Each driven wheel of a small robot has a round recess in its outer face, 52 across and 7 deep. Take the recess floor as datum. A steel hub, 25 across with a 14 bore, stands 3 above it. Five M4 button heads, 2.2 high, sit around it on a 37 circle. The wheel's open windows reach in to 48 diameter.

The shaft ends 2 below the datum, with an M5 thread 13 deep in its end. Your part must keep the hub pressed against the shaft's inner shoulder and hide the screws, also from the windows. Nothing may stand beyond the wheel's face. A key carries the torque; allow 160 N pulling the wheel outward, the robot's whole weight. We need 240 a year.

One piece can clamp and cover, provided it touches only the hub. The disc is 4 mm thick, which fills the space from the hub's end to the wheel's face. One M5 countersunk screw in the middle pulls it down. The shaft stops 5 mm short of the hub's end, so the pull goes through the hub to the shoulder and never bottoms on the shaft.

The outside is 51.6 mm, 0.2 mm clear of the recess all round. A skirt 2 mm thick hangs 2.5 mm down and closes the view from the windows. It ends 0.5 mm above the recess floor, so it can't take the clamping force from the hub. The disc passes 0.8 mm over the button heads.

It is turned from 6061-T6 bar, with a 1 mm chamfer on the outer edge, and anodised dark grey. The countersink is 2.9 mm deep and leaves 1.1 mm of straight hole under the head.

The model, in CadQuery:

```python
"""Hub cap. Hides the wheel's screws, and presses the hub onto the shaft's shoulder. The key carries the torque; the end screw is set with thread locker. The recess floor is at z = 32, and z points out of the wheel."""

import cadquery as cq

CAP_D = 52
WHEEL_OUT = 39
CAP_T, CAP_SKIRT, CAP_WALL, CAP_PLAY = 4, 2.5, 2, 0.4
HUB_TO = WHEEL_OUT - CAP_T
CLEAR = {2.5: 2.9, 3: 3.4, 4: 4.5, 5: 5.5, 6: 6.6}


def half_section(*points):
    """The outline (radius, height) of a round piece, to revolve about z."""
    return cq.Workplane("XZ").polyline(points).close()


def sunk(plane, size):
    """A hole for an ISO 10642 head."""
    return plane.cskHole(CLEAR[size], 2 * 1.12 * size, 90)


r, low = (CAP_D - CAP_PLAY) / 2, HUB_TO - CAP_SKIRT
cap = half_section(
    (0, HUB_TO),
    (r - CAP_WALL, HUB_TO),
    (r - CAP_WALL, low),
    (r, low),
    (r, WHEEL_OUT - 1),
    (r - 1, WHEEL_OUT),
    (0, WHEEL_OUT),
).revolve(360, (0, 0, 0), (0, 1, 0))
cap = sunk(cap.faces(">Z").workplane(origin=(0, 0, WHEEL_OUT)), 5)

result = cap
```
